Needed: the part that holds a turntable's main bearing down in its housing. Heights are from the bearing's upper face.

- The bearing is 110 × 135 × 12 mm. Its outer ring's face runs from 122.6 to 135 mm diameter and stands 0.2 mm above the housing floor round it.
- The inner ring turns and must not be touched. A turning shoulder of 118 mm diameter rises through the middle.
- The housing floor has eight M4 threads on a 146 mm circle and is open out to 186 mm.
- A worm wheel turns above: its underside is 5 mm up outside 156 mm diameter, and 8 mm up inside that.
- If the instrument is turned over, 200 N hangs on this part.
- 40 a year, in grease.

There are only 5 mm under the wheel, so this is a flat ring with nothing standing proud. I cut it by laser from 4 mm S235 and drill it in a jig, which leaves 1 mm below the wheel's rim.

The inside diameter is 127 mm. It overlaps the bearing's outer ring by 4 mm all round, stays 2.2 mm clear of the split between the rings, and passes the turning shoulder by 4.5 mm. The outside is 162 mm, which leaves metal round the countersinks.

Eight countersunk M4 screws sit flush. They pull the ring down over the 0.2 mm by which the bearing stands proud, so the bearing is clamped before the ring can reach the floor. The 200 N load is only 25 N a screw.

The part in CadQuery (millimetres):

```python
"""Azimuth outer clamp ring."""

import cadquery as cq

CLEAR = 4.5  # ISO 273
SUNK_HEAD = 2.24  # ISO 10642: head diameter over thread diameter

outer_ring, outer_pcd, outer_screw = (127, 162, 4), 146, 4
screws = 8  # in each ring

inside, outside, thickness = outer_ring
ring = (
    cq.Workplane("XY")
    .circle(outside / 2)
    .circle(inside / 2)
    .extrude(thickness)
    .faces(">Z")
    .workplane(origin=(0, 0, thickness))
    .polarArray(outer_pcd / 2, 0, 360, screws)
    .cskHole(CLEAR, SUNK_HEAD * outer_screw, 90)
)

result = ring
```
